On a robot arm, a 39 mm hose passes from the elbow housing forward beside the forearm, which rolls about its own axis. Something fixed to the housing must guide the hose there without touching the forearm.

The housing has a flat pad with four M8 threads. Take the rear lower one as datum, u forward and v up: the others are at u 44 and v 52. The pad runs from u -16 to +59 and v -30 to +75. The forearm's widest flange turns 16 mm behind the plane of the pad, and a lug on its rim only 3 mm behind, at u 168 to 182, so nothing may reach back past that plane.

P-clips hold the hose on the outer side, with their M6 screws at u 284, v 15 and at u 474, v -6. At the second clip the hose turns down and forward into a free loop, which tugs with up to 100 N. Keep within u 500 and v -50 to +100. One per arm, 1,000 arms a year.

The second clip hangs 430 mm beyond the front screws, so stiffness decides the shape. As a flat 6 mm strip, 116 mm wide, the part would bend about 6 mm under 100 N, and the hose would keep it shaking. With both edges folded outward to 40 mm it moves about 0.1 mm, at 9 MPa.

So it is a channel 500 mm long, laser-cut from S235, bent twice on the brake and coated. Its back is flat, lies on the pad and stays out of the forearm's way. The flanges point outward and shield the hose, which lies between them in 104 mm of clear width and stands 8 mm proud.

Four 9 mm holes take the pad's screws. The clips' M6 threads are tapped in the web. The second clip's screw sits 10 mm from the channel's end and its eye reaches past it, so the hose turns down past the end and doesn't rub on the lower flange.

The part in CadQuery (millimetres):

```python
"""Hose channel. y runs forward, z up and x toward the forearm; the datum thread meets the pad's face at x 40, y -234, z 32."""

import cadquery as cq

CLEARANCE = 9  # M8, ISO 273, medium
CLIP_THREAD = 6
BRACKET = 6
FLANGE, WEB, LENGTH = 25, 86, 500  # flat lengths of the legs, and the length along y
CORNER = 5

radius = 1.5 * BRACKET
outer = radius + BRACKET
depth = FLANGE + outer
height = WEB + 2 * outer

CHANNEL_SCREWS = [(y, outer + x) for x in (17, 69) for y in (-234, -190)]
CLIPS = {
    "channel": (50, outer + 32),
    "mouth": (240, outer + 11),
}

# the bent sheet
channel = (
    cq.Workplane("XZ")
    .moveTo(0, 0)
    .lineTo(FLANGE, 0)
    .tangentArcPoint((depth, outer), relative=False)
    .lineTo(depth, height - outer)
    .tangentArcPoint((FLANGE, height), relative=False)
    .lineTo(0, height)
    .lineTo(0, height - BRACKET)
    .lineTo(FLANGE, height - BRACKET)
    .tangentArcPoint((depth - BRACKET, height - outer), relative=False)
    .lineTo(depth - BRACKET, outer)
    .tangentArcPoint((FLANGE, BRACKET), relative=False)
    .lineTo(0, BRACKET)
    .close()
    .extrude(LENGTH / 2, both=True)
    .edges("|Z")
    .edges("<X")
    .fillet(CORNER)
)

# Clearance holes for the screws at its foot, and a tapped hole for each clip
pad = cq.Workplane("YZ", origin=(depth, 0, 0))
result = (
    channel
    .copyWorkplane(pad)
    .pushPoints(CHANNEL_SCREWS)
    .hole(CLEARANCE)
    .copyWorkplane(pad)
    .pushPoints(list(CLIPS.values()))
    .hole(CLIP_THREAD)
)
```
